One leg of a folding chair whose two leg frames cross like scissors. Positions are along the leg from the main pivot.

- Pressed-in bolt sleeves need holes through the leg: 9 mm at the pivot, 9 mm at 175.2 mm above, 14 mm at 196 mm below. Their axes lie in the side-view plane, 6, 2 and 3 degrees off square to the leg.
- The sleeves' outer faces stand 11.3 mm or more from the leg's middle, so the leg can be at most 22 mm thick along the bolts.
- The top meets the flat underside of a seat rail 403 mm up. That face is 6 degrees off square in side view and 4.5 degrees across the chair.
- A cross tube is joined to the inward face, centred 380 mm down, and its hollow must be able to breathe.
- A foot closes the bottom, 453 mm down.
- Open, the leg stands 34 degrees from upright across the chair, with 277 N on its foot.
- Light, black, wiped daily. 6,000 a year.

The foot's 277 N acts 252 mm to the side of the pivot, so the leg bends with 70 Nm across the chair. I put the depth there and keep the leg thin along the bolts: 6061-T6 tube, 35 x 20 mm with 1.5 mm walls. At the pivot that gives about 65 MPa. The holes go through the 35 mm faces, on the middle line, where this bending is least.

The corners have a radius of 8 mm, which leaves a flat 19 mm wide, enough for the 14 mm hole. All three holes are drilled in a jig at their own angles, because the bolts don't run square to the leg.

The top is sawn to the compound angle of the seat rail, so that the weld gap stays small; the bottom is cut square for the foot. A 4 mm hole in the inward wall, behind the cross tube, lets hot air out during welding and coating. The powder coat follows the welding.

CAD program (OpenSCAD, mm):

```openscad
// Outer front leg.

$fn = 96;

THIN = 20;
WALL = 1.5;
LEG_W = 35; // width across the chair
LEG_R = 8;
VENT_D = 4; // lets the air out of tubes that are welded shut
FOLDED = 4.5; // legs from upright, across the chair
LEAN = 6; // and in side view
PIVOT_Z = 467;
STRETCHER_DROP = 378; // the stretchers below the pivot
STAY_UP = 173; // bolt above the pivot, along the inner leg
LINK_T = 3;
STAY_TILT = 4;
KNEE_PLAY = 0.3;
STAY_SEAT = 11.3; // from the middle of a leg to the face of its sleeve
SHIM_T = 1;
STAY_PITCH = 2 * (STAY_SEAT + SHIM_T + LINK_T) + KNEE_PLAY; // from leg to leg along a bolt
LEG_X_INNER = 164.5;
LEG_X_OUTER = LEG_X_INNER + STAY_PITCH * cos(LEAN - STAY_TILT) / cos(LEAN);
SPACER_L = 7;
PIVOT_SEAT = (LEG_X_OUTER - LEG_X_INNER - SPACER_L) / 2;
SEAT_Z = 867;
HINGE_Z = 908;
REST_LEAN = 3; // the footrest from upright, in side view; its bolts run square to it
REST_SEAT = 11.6;
SUPPORT_DROP = 196;
PIVOT_SLEEVE = [9, PIVOT_SEAT, 0]; // shank, seat, the bolt's tilt
STAY_SLEEVE = [9, STAY_SEAT, STAY_TILT];
REST_SLEEVE = [14, REST_SEAT, REST_LEAN];
FOOT_SLANT = sin(LEAN) * cos(FOLDED);
FOOT_H = LEG_R + (LEG_W / 2 - LEG_R) * sqrt(1 - pow(FOOT_SLANT, 2)) + (THIN / 2 - LEG_R) * FOOT_SLANT;
LEG_DOWN = (PIVOT_Z - FOOT_H) / cos(LEAN) / cos(FOLDED);

// The pivot, the stay and the footrest: each a height along the leg, and its sleeve.
stagger = STAY_PITCH * sin(STAY_TILT) / cos(LEAN);
leg_bolts = [
    [0, PIVOT_SLEEVE],
    [STAY_UP + stagger, STAY_SLEEVE],
    [-SUPPORT_DROP, REST_SLEEVE],
];

// The underside of the seat rail, as a leg sees it.
module rail_plane() {
    rotate([0, LEAN, 0])
        translate([-LEG_X_OUTER, 0, 0])
            rotate([-FOLDED, 0, 0])
                translate([0, 0, SEAT_Z - PIVOT_Z])
                    children();
}

module rounded_rect(w, h, r) {
    offset(r = r)
        square([w - 2 * r, h - 2 * r], center = true);
}

module tube() {
    translate([0, 0, -LEG_DOWN])
        linear_extrude(height = HINGE_Z)
            difference() {
                rounded_rect(THIN, LEG_W, LEG_R);
                rounded_rect(THIN - 2 * WALL, LEG_W - 2 * WALL, LEG_R - WALL);
            }
}

module vent() {
    translate([-THIN / 2 - 1, 0, -STRETCHER_DROP / cos(LEAN)])
        rotate([0, 90, 0])
            cylinder(d = VENT_D, h = WALL + 3);
}

module sleeve_hole(sleeve) {
    rotate([0, 90 + LEAN - sleeve[2], 0])
        cylinder(d = sleeve[0], h = 2 * sleeve[1], center = true);
}

module leg() {
    difference() {
        tube();

        rail_plane()
            translate([-300, -300, 0])
                cube([600, 600, 100]);

        vent();

        for (bolt = leg_bolts)
            translate([0, 0, bolt[0]])
                sleeve_hole(bolt[1]);
    }
}

leg();
```
